A robot's shoulder and elbow joints need a light, stiff link between two collars, made 60 times a year. Each collar has a glue bore of 101.08 mm, 33 mm deep, the floors of the two bores are 320 mm apart, and 4 mm pins cross each bore 5 mm from its floor, at 90° and 270°, to keep both joints at the same angle. The link is bent by 211 N m with the arm stretched and by 360 N m at the peak, the load hangs about a metre beyond it, and four thin leads run loosely inside.

Stiffness decides here, since any bend is magnified over the next metre. Drawn 6061 tube of 102 × 3 has a second moment of 1.14 million mm⁴. With the full 211 N m along all 320 mm it bends by 211,000 × 320/(69,000 × 1,140,000) = 0.86 mrad, which is under 1 mm a metre further out.

Strength follows easily. At the glue seats, where the wall is thinnest, 360 N m gives about 19 MPa before the pin holes.

The tube is sawn to 320, so it meets both floors. Drawn tube isn't round or exact enough for a glue gap, so each end is turned to 101.00 over 33.2. That leaves an even 0.04 all round for the glue and costs only 0.5 of wall.

Two 4.02 holes at each end, 5 from the edge, let the pins slide through. They are reamed in a jig, because they set the angle between the joints.

The model, in build123d:

```python
"""Upper arm tube."""

import math
from functools import cache
from build123d import *

EDGE = 0.5  # lead-in chamfer
TIGHT = 0.02  # interference of a press fit
UPPER_ARM = 492
UPPER_TUBE_D = 102
TUBE_WALL = 3
COLLAR_H = 35
UPPER_SEAT_D = 101
COLLAR_FLOOR = 2
LINK_PIN = 4
COLLAR_PIN_Z = 7
BOARD_T = 1.6
READ_HEAD = (5, 5, 0.9)
AIR_GAP = 0.45
RING_SHIM = 0.5  # picked from 0.1 to 0.9 for each encoder ring, by a depth gauge on the board's standoffs, to give that gap within 0.05
RING_LIP = 0.8
LINER_L = 3


class JointSize:
    """The sizes of an arm joint; pick chooses between those of J1 to J3 and those of J4 to J6."""

    def __init__(j, name, pick):
        j.name = name
        # outside
        j.d, j.branch_d, j.wall = pick(140, 90), pick(138, 88), pick(6, 4)
        j.end, j.branch, j.top = pick(-84, -54), pick(84, 64), pick(95, 70)
        j.rim, j.slant = pick(49, 35), pick(19, 15)  # the slanted joint with the cap
        j.arch, j.arch_r, j.arch_step = pick(-44, -31), pick(87, 62), 0.5  # the raised skirt
        j.bead, j.bead_h, j.cap_wall, j.cap_edge = 2.5, pick(7, 5), pick(2.5, 2), pick(6, 3.5)
        j.nib, j.notch = pick(4, 3), pick(3, 2.4)  # the bead's point toward the branch; how far each screw's well runs out into the cap's edge
        j.band, j.band_d, j.band_bore = pick(12, 11), pick(139, 89), pick(134, 85)  # the band is stretched onto its lip
        # spigot and socket under each band
        j.lip_d, j.socket, j.throat, j.pocket = pick(135, 86), pick(128, 79), pick(120, 71), pick(52, 38)
        j.seam_m, j.seam_n, j.seam_l = pick(4, 3), pick(12, 8), pick(12, 10)
        # output bearing, its clamp ring and seal
        j.cross_bore, j.cross_d, j.cross_w = pick(80, 40), pick(120, 65), pick(16, 10)
        j.clamp_d, j.clamp_t, j.clamp_pcd, j.clamp_n = pick(135.6, 82), pick(6, 5), pick(127, 73), pick(12, 6)
        j.neck, j.seal_d, j.seal_t = pick(90, 48), pick(102, 56), 4
        j.hub_lip, j.flange_pilot = pick(4, 3), pick(3, 2)
        j.flange_m, j.flange_n, j.flange_pcd, j.flange_l = pick(6, 4), pick(8, 6), pick(64, 30), pick(25, 20)
        j.dowel_d, j.dowel_l, j.dowel_pcd = pick(6, 4), pick(20, 12), pick(64, 31)  # two dowels carry the torque from hub to flange
        # strain wave cup set, size 32 or 17, with a large-bore wave generator
        j.spline_d, j.spline_w, j.teeth_d, j.cup_l = pick(110, 60), pick(14, 6.5), pick(81.3, 43.2), pick(24, 21.5)
        j.spline_m, j.spline_n, j.spline_pcd, j.spline_l = pick(5, 3), pick(12, 8), pick(100, 54), pick(25, 14)
        j.boss_d, j.boss_bore, j.boss_t, j.boss_seat = pick(52, 27.2), pick(26, 11), pick(7, 4), 1.7
        j.boss_rim, j.flex_room = pick(1.5, 1), pick(1.5, 1)  # a narrow rim centres the boss; beyond it the hub leaves the cup's diaphragm room to flex
        j.boss_m, j.boss_n, j.boss_pcd, j.boss_l = pick(8, 5), pick(8, 6), pick(40, 19), pick(20, 12)
        j.v_ring_bore, j.v_ring_d, j.v_ring_h = pick(13.5, 9.7), pick(22, 15), pick(5.5, 4.5)  # keeps the grease out of the rotor shaft
        # frameless motor, 85 x 26 or 50 x 14, on bearings 6805 or 6803
        j.stator_d, j.stack, j.winding, j.stator_rim = pick(85, 50), pick(26, 14), pick(5.5, 4), pick(2.2, 1.6)
        j.gap_d, j.rotor_bore = pick(63, 35), pick(51, 26)
        j.journal, j.ball_d, j.ball_w, j.ball_inner, j.ball_stop = pick(25, 17), pick(37, 26), pick(7, 5), pick(28.8, 19.9), pick(33, 23)
        j.flat = j.journal / 2 - 0.7  # the wave generator and the brake are driven by flats
        j.clip_t, j.clip_groove, j.clip_w, j.clip_lug = pick(1.2, 1), pick(23.9, 16.2), pick(3, 2.3), pick(4.4, 3.8)  # DIN 471: it takes the wave generator's thrust
        j.clip_gap, j.clip_ear, j.clip_hole = pick(4.2, 3.3), pick(4, 3.4), pick(2, 1.7)
        j.shaft_bore, j.tube_d, j.tube_bore = pick(18, 12), pick(14, 10), pick(12, 8)
        j.bush_d, j.bush_l = pick(20, 13), pick(10, 8)  # the cable tube's tail runs in a bush in the rotor shaft
        j.web_t, j.casing_d, j.casing_flange, j.casing_t, j.lead_hole = pick(14, 9), pick(93, 56), pick(125, 80), 4, pick(6, 4)
        # the bearing plate closes a bore in the web that lets the wave generator through; the motor casing holds its lip down, clear of the spline screws' tips
        j.plate_d, j.plate_lip, j.plate_lip_t, j.cord, j.cord_groove = pick(84, 45), pick(92, 53), pick(2.5, 0.9), pick(2, 1.5), pick(2.65, 2)
        # brake, board and cap fixings
        j.brake_d, j.brake_h, j.brake_pcd, j.brake_l = pick(76, 52), pick(16, 10.5), pick(66, 43), pick(20, 12)
        j.post_m, j.post_r, j.post_af, j.post_l, j.cap_post_l = pick(4, 3), pick(58, 36), pick(7, 5.5), pick(75, 45), 10
        j.board_d, j.cable_r, j.lead_r, j.cap_seat_t = pick(127, 81), pick(55, 35), pick(55, 33.5), 3.4
        j.well, j.phases_d, j.core_d = pick(4.5, 3.5), pick(3.8, 2.8), pick(3, 2.2)
        j.lane, j.coax_x, j.slack_r = pick(3.4, 2.6), pick(4, 2.7), pick(34, 22)
        j.release = pick((-45, -10), (-29, -8))
        # heights along the axis, from the output to the cap
        j.face = j.end - j.band
        j.cross = j.end + j.clamp_t
        j.boss = j.cross + j.cross_w + j.hub_lip
        j.sole = j.boss + 2
        j.hub_low, j.hub_face, j.hub_top = j.cross + j.flange_pilot, j.sole - j.flex_room, j.boss + j.boss_seat
        j.spline = j.boss + j.cup_l
        j.cam = j.spline + 0.5
        j.clip_slot = j.cam - j.clip_t - 0.1
        j.shaft_low = j.clip_slot - 2
        j.web = j.spline + j.spline_w
        j.floor = j.web + j.web_t
        j.shelf = j.floor + 3
        j.front_ball = j.floor - 1 - j.ball_w
        j.o_ring = (j.web + 1 + j.floor - j.plate_lip_t) / 2
        j.stator = j.floor + pick(2, 1) + j.winding
        j.rear_ball = j.stator + j.stack + j.winding + pick(2, 1)
        j.brake = j.rear_ball + j.ball_w + pick(2, 1.5)
        j.board = j.floor + j.casing_t + j.post_l
        j.track = j.board - READ_HEAD[2] - AIR_GAP
        j.disc_top = j.brake + pick(10, 6)
        j.shaft_top = j.board - pick(7, 6)
        j.tube_low, j.tail, j.tube_top = j.cross + j.flange_pilot + 1.5, j.shaft_top - j.bush_l - 3, j.board - RING_SHIM
        j.liner = j.board + RING_LIP + LINER_L
        j.cap_seat = j.board + BOARD_T + j.cap_post_l
        j.offset = j.branch - j.face  # from one axis to the next, branch on output


ARM = JointSize("Arm", lambda large, small: large)
UPPER_TUBE_L = UPPER_ARM - 2 * (ARM.branch + COLLAR_FLOOR)


def half_section(points, edge=EDGE):
    """The half section through (radius, height) points, for revolving; square outside corners are chamfered."""
    corners = [Vector(r, 0, z) for r, z in points]
    sense = sum(a.cross(b).Y for a, b in zip(corners, corners[1:] + corners[:1]))
    outline = []
    for before, at, after in zip(corners[-1:] + corners, corners, corners[1:] + corners[:1]):
        a, b = at - before, after - at
        if edge and at.X > 0 and a.normalized().cross(b.normalized()).Y * math.copysign(1, sense) > 0.95:
            size = min(edge, 0.4 * a.length, 0.4 * b.length)
            outline += [at - a.normalized() * size, at + b.normalized() * size]
        else:
            outline.append(at)
    return Face(Wire.make_polygon(outline))


def sink(points):
    """Cuts a hole of this section at each current location, down its z axis; it starts just above the face."""
    add(Solid.revolve(half_section([(0, EDGE), *points], 0), 360, Axis.Z), mode=Mode.SUBTRACT)


def drill_point(d, depth):
    return [(d / 2, -depth), (0, -depth - 0.3 * d)]


def drilled(d, depth):
    sink([(d / 2, EDGE), *drill_point(d, depth)])


def facing(at, normal):
    return Plane(at, z_dir=normal).location


def radially(angles, r, z):
    return [Rot(0, 0, a) * facing((r, 0, z), (1, 0, 0)) for a in angles]


def collar_pins(r, z=COLLAR_PIN_Z):
    return radially((90, 270), r, z)


UPPER_TUBE_PINS = [at for z in (COLLAR_PIN_Z - COLLAR_FLOOR, UPPER_TUBE_L + COLLAR_FLOOR - COLLAR_PIN_Z) for at in collar_pins(UPPER_SEAT_D / 2, z)]


@cache
def make_upper_tube():
    bore, seat, r, lap, top = UPPER_TUBE_D / 2 - TUBE_WALL, UPPER_SEAT_D / 2, UPPER_TUBE_D / 2, COLLAR_H - COLLAR_FLOOR + 0.2, UPPER_TUBE_L
    with BuildPart() as tube:
        revolve(half_section([(bore, 0), (seat, 0), (seat, lap), (r, lap), (r, top - lap), (seat, top - lap), (seat, top), (bore, top)]), Axis.Z)
        with Locations(UPPER_TUBE_PINS):
            drilled(LINK_PIN + TIGHT, TUBE_WALL + 1)
    return tube.part


result = make_upper_tube()
```
